Condensation must not reach a thermistor chip that measures a battery busbar's temperature, and heat must get to it. The chip, 1.6 x 0.8 x 0.5 mm, is soldered to a flat circuit in the slot of a forked nickel tab 0.3 mm thick. From the chip's centre, the slot's side walls are 2.25 mm away along the chip's length, its closed end is 1.5 mm away, and the prongs' tips end 2 mm the other way. The tab is 7 mm wide over all. Four such places on each module make 200,000 a year.

The cover has to fill the gaps between chip and fork, because still air there would slow the heat. Epoxy does that and seals the solder joints as well. I dispense it as a paste that doesn't sag, so no dam or mould is needed, and the place is open from above.

The dot is 5.5 mm square and centred on the chip. It laps 0.5 mm onto each prong and 1.25 mm over the closed end of the slot, which ties it to the tab. On the open side it reaches past the prongs' tips, so the start of the chip's traces is covered too.

At 0.9 mm high it leaves 0.4 mm over the chip. The plan corners are rounded to 1 mm and the top edge to 0.5 mm, as a paste settles.

The model, in FreeCAD:

```python
"""Sensor potting."""

import FreeCAD as App
import Part
from FreeCAD import Vector

TAB_W, TAB_R = 7, 0.8
TAB_T = 0.3
TAB_KNEE = 32.8  # the soldered foot reaches past the tab's centre of mass
SENSOR_V = 23
FORK_FROM, FORK_TO, FORK_W, FORK_R = 21, 24.5, 4.5, 0.5  # the thermistor's traces leave by the open end
CHIP = (1.6, 0.8, 0.5)  # EIA 0603
DOT, DOT_H, DOT_R = 5.5, 0.9, 1  # potting over the chip


def corners(x0, x1, y0, y1, r):
    return [(x0, y0, r), (x1, y0, r), (x1, y1, r), (x0, y1, r)]


def rounded(plan):
    """The face inside square corners (x, y, radius)."""
    edges = []
    for i, (x, y, r) in enumerate(plan):
        last_x, last_y, _ = plan[i - 1]
        next_x, next_y, next_r = plan[(i + 1) % len(plan)]
        corner, next_corner = Vector(x, y, 0), Vector(next_x, next_y, 0)
        to_last = (Vector(last_x, last_y, 0) - corner).normalize()
        to_next = (next_corner - corner).normalize()
        start, end = corner + to_last * r, corner + to_next * r
        if r:
            centre = start + end - corner
            middle = centre + (corner - centre).normalize() * r
            edges.append(Part.Arc(start, middle, end).toShape())
        edges.append(Part.LineSegment(end, next_corner - to_next * next_r).toShape())
    return Part.Face(Part.Wire(edges))


def make_sensor_tab():
    """The tab's soldered foot. Its heel is a fork round the thermistor."""
    half = TAB_W / 2
    plan = [(FORK_FROM, -half, TAB_R), (TAB_KNEE, -half, 0), (TAB_KNEE, half, 0), (FORK_FROM, half, TAB_R)]
    fork = corners(FORK_FROM - 2 * FORK_R, FORK_TO, -FORK_W / 2, FORK_W / 2, FORK_R)
    foot = rounded(plan).extrude(Vector(0, 0, TAB_T))
    return foot.cut(rounded(fork).extrude(Vector(0, 0, TAB_T)))


def make_thermistor():
    length, width, height = CHIP
    return Part.makeBox(length, width, height, Vector(-length / 2, -width / 2, 0))


dot = rounded(corners(-DOT / 2, DOT / 2, -DOT / 2, DOT / 2, DOT_R)).extrude(Vector(0, 0, DOT_H))
top_edges = [e for e in dot.Edges if e.CenterOfMass.z > DOT_H - 1e-4]
dot = dot.makeFillet(DOT_R / 2, top_edges)

sensor_tab = make_sensor_tab().translated(Vector(-SENSOR_V, 0, 0)).rotated(Vector(0, 0, 0), Vector(0, 0, 1), 90)
result = dot.cut(make_thermistor()).cut(sensor_tab)
Part.show(result)
```
